Four of these carry a concrete mixer on rough ground, which makes 1,200 a year. Each stands on a 6 mm foot plate on the floor and reaches the underside of the frame at 540 mm, where the frame member above is 68 mm wide and runs across the machine. A triangular gusset, 230 mm high, will brace its top along the machine. The leg carries up to 10 kN downward, and about 1.7 kN sideways at the foot when the empty machine is dragged. Slurry and rain reach it all the time.

Compression hardly matters here; the sideways drag decides. I take S235 channel, 180 × 68 × 7 mm, as wide as the frame member above, with its flat web facing outward.

The area is about 2,110 mm², so 10 kN gives 5 MPa. Dragged along the machine, the channel bends about its weak axis, with a section modulus near 16,900 mm³. Over the full 534 mm that is 1,700 × 534 / 16,900 = 54 MPa. With the gusset holding the top 230 mm, the free length is 304 mm and the stress about 31 MPa. Both are far below yield.

The length is 540 less the 6 mm foot, with both ends sawn square so that they sit flat for welding. An open channel holds no water and can be painted inside. It has no holes, and the same piece serves all four corners.

CAD program (CadQuery, mm):

```python
"""Leg, lying along x with the origin at half its length; the web's outer face is on z = 0. It stands upright in the machine."""

import cadquery as cq

RAIL = {"type": "channel", "w": 180, "h": 68, "wall": 7}
PLATE_T = 6
STAND_H = 720
RAIL_UNDER = STAND_H - RAIL["w"]
LEG_L = RAIL_UNDER - PLATE_T

w, h, wall = RAIL["w"], RAIL["h"], RAIL["wall"]

result = (
    cq.Workplane("YZ")
    .moveTo(-w / 2, 0)
    .lineTo(w / 2, 0)
    .lineTo(w / 2, h)
    .lineTo(w / 2 - wall, h)
    .lineTo(w / 2 - wall, wall)
    .lineTo(-w / 2 + wall, wall)
    .lineTo(-w / 2 + wall, h)
    .lineTo(-w / 2, h)
    .close()
    .extrude(LEG_L / 2, both=True)
)
```
